Closes the underside of a model-car servo that drops into a 36 x 15.4 mm opening. All sizes in mm, z up from the servo's underside, x from the body's centre.

- It meets the case at z 2.2; the case is 35.6 x 15 outside and 33.6 x 13 inside, less corner blocks that reach 1.7 inward of each screw.
- Four pan-head screws at (±16.3, ±6), heads 2.5 x 1.1, shank 1.4, clamp the whole case from below. Nothing may stand below z 0.
- A motor, 12 x 10 with its 10 mm side along x, ends at z 2 at x 9.475. Its rear boss reaches z 1.3 and its two solder tabs, at y ±4.2, reach z 1.2; two 0.9 wires run to the tabs at z 1.5.
- At the lead's end (negative x) a rubber grommet has an inner flange 8 wide and 4.4 high, centred on z 3.8. The cover must close its notch.
- Dry, dusty use; 100,000 a year.

With only 2.2 mm of height, the cover becomes a tray with a 1 mm floor, moulded in glass-filled nylon in a simple two-plate tool.

The screw heads sit in corner notches 1.2 mm deep, which leaves them 0.1 mm below flush and 1 mm of nylon under each head. The notches are 3.2 mm across and break out through the corners.

A 0.8 mm lip enters the case with 0.1 mm of play and locates the cover across its width and toward the motor's end; toward the lead's end the screws hold it, with 0.1 mm of play in their 1.6 mm holes. It stops short of the grommet and is broken beside the motor, where there is no room for it. A pocket takes the lower part of the grommet's flange, and the rim closes the notch beneath its neck.

The tray leaves the motor's boss and wires free. Two small pads stand 0.25 mm below the motor's end face, to catch it if its bond lets go. Over a plain floor they would come too late: the motor's wires would be only 0.05 mm above it and its solder tabs 0.2 mm, and both would land first. So the floor is sunk by 0.3 mm, to z 0.7, in a groove 2 mm wide under each wire and its tab, at y ±4.2 from x 2 to x 10.5; when the motor rests on the pads, the wires stay 0.1 mm clear and the tabs 0.25 mm. The outer bottom edge has a 0.6 mm radius, which helps the servo into the opening.

The part in CadQuery (millimetres):

```python
"""Bottom cover."""

from math import radians, tan
import cadquery as cq

case_l = 35.6
case_w = 15
floor_seam_z = 2.2
corner_r, edge_r, draft_angle = 0.9, 0.2, 0.5
wall, rib_t, inside_r, room_corner_r, shut_off = 1, 0.8, 0.25, 0.5, 3
lip_play = 0.1
lead_in = 0.3
cover_l = 35.4
cover_w = 14.8
base_edge_r, notch_d, notch_h = 0.6, 3.2, 1.2
screw_x = 16.3
screw_y = 6
lip_h, lip_x, pad_l, pad_pitch = 0.8, -13, 4, 8
screw_hole_d = 1.6
screw_boss_d = 3.4
# Gears: module, teeth
motor_pinion, first_wheel = (0.25, 10), (0.25, 48)
third_pinion, output_wheel = (0.35, 12), (0.35, 35)


def pitch_r(gear):
    module, teeth = gear
    return module * teeth / 2


output_x = -6
centre_x = output_x + pitch_r(output_wheel) + pitch_r(third_pinion)
motor_x = centre_x + pitch_r(first_wheel) + pitch_r(motor_pinion)
motor_d = 12
motor_flats = 10
motor_l = 15
motor_z = 17
pad_gap = 0.25
motor_tab_y = 4.2
groove_x, groove_l, groove_w, groove_z = 6.25, 8.5, 2, 0.7
lead_z = 3.8
grommet_w = 8
grommet_h = 4.4
grommet_neck_l = 1.1
bay_l, bay_w = case_l - 2 * wall, case_w - 2 * wall
screw_places = [(i * screw_x, j * screw_y) for i in (-1, 1) for j in (-1, 1)]
UP = (True, True, False)
AHEAD = (False, True, True)


def level(z, x=0):
    return cq.Workplane("XY", origin=(x, 0, z))


def drafted(outline, z, height):
    """A level outline drawn up or down from z, its sides leaning in by the draft."""
    return level(z).placeSketch(outline).extrude(height, taper=draft_angle)


def room_outline(length, width, inset=0.0, corner=room_corner_r):
    """The inside of a case part: a rectangle less the four screw bosses."""
    reach = screw_boss_d / 2 + inset
    boss = cq.Sketch().rect(4 * reach, 4 * reach).vertices().fillet(reach - edge_r).reset()
    return (
        cq.Sketch()
        .rect(length - 2 * inset, width - 2 * inset)
        .rarray(2 * (screw_x + reach), 2 * (screw_y + reach), 2, 2)
        .each(lambda loc: boss.moved(loc), mode="s")
        .reset()
        .vertices("<X or >X or <Y or >Y")
        .fillet(corner)
        .reset()
    )


rim = cq.Sketch().rect(cover_l, cover_w).vertices().fillet(corner_r).reset()
cover = drafted(rim, floor_seam_z, -floor_seam_z).faces("<Z").edges().fillet(base_edge_r)

# A lip enters the middle case; it is broken at the grommet and beside the motor
lip = (
    drafted(room_outline(bay_l, bay_w, lip_play), floor_seam_z, lip_h)
    .faces(">Z")
    .edges()
    .chamfer(lead_in)
    .cut(level(floor_seam_z, lip_x - case_l / 2).box(case_l, case_w, lip_h, centered=UP))
    .cut(level(floor_seam_z, motor_x - wall).box(motor_flats, case_w, lip_h, centered=UP))
)

# The tray, with pockets for the grommet's flange and the motor's end, and two pads under the motor
tray = (
    drafted(
        room_outline(bay_l, bay_w, lip_play + rib_t),
        floor_seam_z + lip_h,
        wall - floor_seam_z - lip_h,
    )
    .faces("<Z")
    .edges()
    .fillet(inside_r)
)
grommet_pocket = level(lead_z, -bay_l / 2).box(
    2 * grommet_neck_l, grommet_w + 2 * edge_r, grommet_h + 2 * edge_r, centered=AHEAD
)
motor_end_z = motor_z - motor_l - pad_gap
motor_pocket = (
    level(motor_end_z, motor_x)
    .circle(motor_d / 2 + pad_gap)
    .extrude(2 * lip_h)
    .intersect(
        level(motor_end_z, motor_x).box(motor_flats + 2 * pad_gap, case_w, 2 * lip_h, centered=UP)
    )
)
# Grooves in the floor under the motor's wires and tabs, so that a loose motor lands on the pads first
grooves = (
    level(groove_z)
    .pushPoints([(groove_x, j * motor_tab_y) for j in (-1, 1)])
    .box(groove_l, groove_w, wall, centered=UP)
)
pads = (
    level(wall)
    .pushPoints([(motor_x + i * pad_pitch / 2, 0) for i in (-1, 1)])
    .box(rib_t, pad_l, motor_end_z - wall, centered=UP)
)

# Corner notches for the screw heads
notches = (
    level(0)
    .pushPoints(screw_places)
    .circle(notch_d / 2 + notch_h * tan(radians(shut_off)))
    .extrude(notch_h, taper=shut_off)
)
screw_holes = level(0).pushPoints(screw_places).circle(screw_hole_d / 2).extrude(floor_seam_z)

result = (
    cover.union(lip)
    .cut(tray)
    .cut(grommet_pocket)
    .cut(motor_pocket)
    .cut(grooves)
    .union(pads)
    .cut(notches)
    .cut(screw_holes)
)
```
